At the tip of each drone arm, one bracket carries the upper motor, two speed controllers and the bracket of a lower motor. The datum is the point where the rotor axis (z) crosses the arm tube's axis (x).

Neighbours:
- two clamps on the 40 mm tube, at x = ±50, 10 mm thick and 60 mm wide, with flat tops at z = 23 and M4 threads at y = ±25;
- upper motor: four M4 on a 40 mm circle, and in its middle a turning 12 mm shaft, whose end stands 1 mm behind the foot's face;
- a controller on each flank, 84 × 32 × 16 mm, with M3 screws at x = ±48, z = 7;
- the lower motor's bracket, 70.5 mm wide inside, with M4 screws at x = ±15, z = −20.

The two motors lift 265 N together, and each twists with up to 5.7 N m. Wet with spray; 72 a year.

One folded channel offers all the faces that are asked for: a web for the motor, and two flanks for the controllers and the lower bracket. It is laser-cut from 2 mm 5052-H32, which folds without cracking and stands spray while left bright.

The web lies on the clamps at z = 23. The flanks' outer faces are 70 mm apart, which suits the lower bracket, and their inner faces clear the clamps by 3 mm a side. They are 112 mm long, to take the controllers' screws, and narrow to 80 mm at z = −28, under the lower bracket's screws.

Between the clamps the thrust bends it with 265 × 0.1 / 4 = 6.6 N m. The flanks alone, 49 mm deep, have 1,600 mm³, so the stress is about 4 MPa.

Clinch nuts go into the flanks' holes, since nobody can reach behind them. A tongue runs inboard from the web, and narrows from 62 mm at x = −60 to 20 mm at its end, x = −98.

The model, in build123d:

```python
"""Upper channel."""

import math
from build123d import *

CLEAR = {3: 3.4, 4: 4.5, 5: 5.5, 6: 6.6, 8: 8.5}
CLINCH = {3: (4.2, 6.3, 1.5), 4: (5.4, 7.9, 2), 5: (6.4, 8.7, 2)}  # self-clinching nuts: hole, body, height
SHEET_T = 2
BODY_GAP = 46
CLAMP_SCREW = 25
TIP_CLAMP = 50  # to each side of the rotor axis
WEB_W, WEB_TONGUE, WEB_TONGUE_W, WEB_SHOULDER, WEB_END = 62, -98, 20, -60, 64
UPPER_FLANGE_L, UPPER_FLANGE_Z = 112, -28
LOWER_L = 80
CHANNEL_SCREW, CHANNEL_SCREW_Z = 15, -20
ESC_Z = 7
ESC_EAR = 48
BASE_PCD = 40
BEARING_RACE = 15.8
BOTH = (-1, 1)


def polar(radius, angle):
    return radius * math.cos(math.radians(angle)), radius * math.sin(math.radians(angle))


def square_of(pcd):
    return [polar(pcd / 2, angle) for angle in range(45, 360, 90)]


def mirrored(half):
    """A whole outline from its half on +x."""
    return [*half, *[(-x, *rest) for x, *rest in reversed(half)]]


def outline(points, holes=(), plane=Plane.XY):
    """A polygon of corners (x, y) or (x, y, radius), less holes (x, y, diameter) and windows (x, y, width, height, radius)."""
    with BuildSketch(plane) as sketch:
        Polygon(*[p[:2] for p in points], align=None)
        for x, y, radius in (p for p in points if len(p) == 3):
            fillet(sketch.vertices().sort_by_distance((x, y, 0))[0], radius)
        for x, y, *size in holes:
            with Locations((x, y)):
                if len(size) == 1:
                    Circle(size[0] / 2, mode=Mode.SUBTRACT)
                else:
                    RectangleRounded(*size, mode=Mode.SUBTRACT)
    return sketch.sketch


class Sheet:
    """Sheet metal: a base panel, and flanges folded from its edges. Each panel is a sketch of its underside, with its place in the piece and in the blank."""

    def __init__(self, base, thickness, plane=Plane.XY):
        self.t, self.plane = thickness, plane
        self.panels = [(base, Location(plane), Location())]
        self.bends = []

    def flange(self, on, start, end, angle, sketch, radius=None):
        """Folds sketch up by angle from the edge start to end of panel on, which lies to the right of that edge. The sketch's x runs along the edge from its middle, its y outward."""
        radius = radius or self.t
        k = 0.38 if radius <= self.t else 0.43 if radius <= 3 * self.t else 0.5
        along = Vector(end) - Vector(start)
        edge = Location(Plane((Vector(start) + Vector(end)) / 2, along, (0, 0, 1)))
        axis_z = radius + self.t if angle > 0 else -radius
        allowance = math.radians(abs(angle)) * (radius + k * self.t)
        _, folded, flat = self.panels[on]
        self.bends.append(dict(folded=folded * edge, flat=flat * edge, length=along.length, allowance=allowance, axis_z=axis_z, angle=angle, radius=radius, k=k))
        self.panels.append((sketch, folded * edge * Pos(0, 0, axis_z) * Rot(angle, 0, 0) * Pos(0, 0, -axis_z), flat * edge * Pos(0, allowance)))
        return len(self.panels) - 1

    def fold(self):
        with BuildPart() as piece:
            for number, (sketch, place, _) in enumerate(self.panels):
                if number:
                    bend = self.bends[number - 1]
                    half = bend["length"] / 2
                    section = outline([(-half, 0), (half, 0), (half, self.t), (-half, self.t)], plane=Plane.XZ)
                    axis = Axis((0, 0, bend["axis_z"]), (math.copysign(1, bend["angle"]), 0, 0))
                    revolve(bend["folded"] * section, axis.located(bend["folded"]), abs(bend["angle"]))
                extrude(place * sketch, self.t, dir=Plane(place).z_dir)
        return piece.part


def level(z):
    return Plane.XY.offset(z)


def motor_seat_holes():
    return [(0, 0, BEARING_RACE)] + [(*spot, CLEAR[4]) for spot in square_of(BASE_PCD)]


def sheet_upper_channel():
    """Carries the upper motor on its web and a speed controller on each flange; the origin is where the rotor axis crosses the tube's."""
    half, flange_top = WEB_W / 2, BODY_GAP / 2 - SHEET_T
    side_line = [(WEB_TONGUE, WEB_TONGUE_W / 2, 4), (WEB_SHOULDER, half, 4), (WEB_END, half, 6)]
    holes = motor_seat_holes() + [(i * TIP_CLAMP, j * CLAMP_SCREW, CLEAR[4]) for i in BOTH for j in BOTH] + [(TIP_CLAMP, 0, CLEAR[3])]
    channel = Sheet(outline(side_line + [(x, -y, r) for x, y, r in reversed(side_line)], holes), SHEET_T, level(BODY_GAP / 2))
    holes = [(i * ESC_EAR, flange_top - ESC_Z, CLINCH[3][0]) for i in BOTH] + [(i * CHANNEL_SCREW, flange_top - CHANNEL_SCREW_Z, CLINCH[4][0]) for i in BOTH]
    end, toe, depth = UPPER_FLANGE_L / 2, LOWER_L / 2, flange_top - UPPER_FLANGE_Z
    for side in BOTH:
        channel.flange(0, (-side * end, side * half), (side * end, side * half), -90, outline(mirrored([(end, 0), (end, flange_top, 4), (toe, depth, 4)]), holes))
    return channel


result = sheet_upper_channel().fold()
```
